Four signal lamps sit on a circuit board deep inside a fuse monitor. Their light must show at the front of the housing, each lamp by itself. The board is at mains potential.

- Housing: front wall 2 mm thick, with four 3 mm holes in a row at 8 mm pitch. The lower side wall's inner face is 4 mm from the row's centre line.
- Board: parallel to the front wall, its face 19 mm behind the wall's inside. One lamp lies behind each hole.
- Keep the first 2 mm above the board free over the lamps. Between them the board may be touched.
- Touch protection: a 1 mm wire must not pass the holes.
- Assembly: by hand, with the housing face down and the board laid in last.

20,000 monitors are built a year.

Four loose rods would be slow to place by hand, so I join them with a tie bar, 29 × 5 × 1.5 mm, into one clear polycarbonate moulding. It drops into the housing in one move.

Each rod is 3 mm across at its root and ends 2.3 mm above the board, over its lamp. In front it continues as a 2.75 mm pin that fills the hole flush with the face. The gap round it is about 0.13 mm, too narrow for a 1 mm wire, and the plastic stands between the hole and the live board.

The part needs no screw or glue. The tie bar lies against the inside of the front wall. Two feet, 2.2 mm across, stand between the lamps and end 0.3 mm short of the board. Once the board is in, the part can fall back by no more than this small gap, which keeps it from being squeezed. The rods allow for it: they end 2.3 mm above the board while the tie bar lies against the wall, and still 2 mm above it when the feet touch. Rods that ended at 2 mm would fall back to 1.7 mm, 0.3 mm inside the space to be kept free over the lamps.

The mould parts on the tie bar's face, so rods, feet and pins all draw straight, without slides.

CAD program (FreeCAD, mm):

```python
"""Light pipe.

z points out through the housing's front wall, whose outer face is at z = 166; the board's face is at z = 145.
The row of lamps runs along x at y = -39, and the lower side wall lies toward -y.
"""

import math

import FreeCAD as App
import Part
from FreeCAD import Vector

THIN = 2
DRAFT = 0.5
PLAY = 0.3
BOX_Z = 166
LAMPS, LAMP_D = [(7 + 8 * k, -39) for k in range(4)], 3
BOARD_Z = 143.4
BOARD_T = 1.6


def about(half, middle=0):
    return middle - half, middle + half


def narrowing(zs):
    """What the draft takes off each side from one level to another."""
    return abs(zs[1] - zs[0]) * math.tan(math.radians(DRAFT))


def patch(xs, ys, z, inset=0):
    """A rectangular wire at a level."""
    x0, x1 = xs[0] + inset, xs[1] - inset
    y0, y1 = ys[0] + inset, ys[1] - inset
    return Part.makePolygon([
        Vector(x0, y0, z),
        Vector(x1, y0, z),
        Vector(x1, y1, z),
        Vector(x0, y1, z),
        Vector(x0, y0, z),
    ])


def block(xs, ys, zs):
    """A block from one level to another; it narrows on the way by the draft."""
    return Part.makeLoft([patch(xs, ys, zs[0]), patch(xs, ys, zs[1], narrowing(zs))], True, True)


def rounds(points, d, zs):
    """Round pins from one level to another; they narrow on the way by the draft."""
    way = Vector(0, 0, zs[1] - zs[0])
    return [Part.makeCone(d / 2, d / 2 - narrowing(zs), way.Length, Vector(x, y, zs[0]), way) for x, y in points]


inside = BOX_Z - THIN
pipe = block((LAMPS[0][0] - 2.5, LAMPS[-1][0] + 2.5), about(2.5, LAMPS[0][1]), (inside, inside - 1.5))  # tie bar
pins = rounds(LAMPS, LAMP_D - 0.25, (inside, BOX_Z))
pins += rounds([(x + 4, y) for x, y in LAMPS[::2]], 2.2, (inside - 1.5, BOARD_Z + BOARD_T + PLAY))  # feet shut it in over the board
pins += rounds(LAMPS, LAMP_D, (inside - 1.5, BOARD_Z + BOARD_T + PLAY + 2))  # 2 stay free over the lamps when the feet touch the board

result = pipe.multiFuse(pins).removeSplitter()
Part.show(result)
```
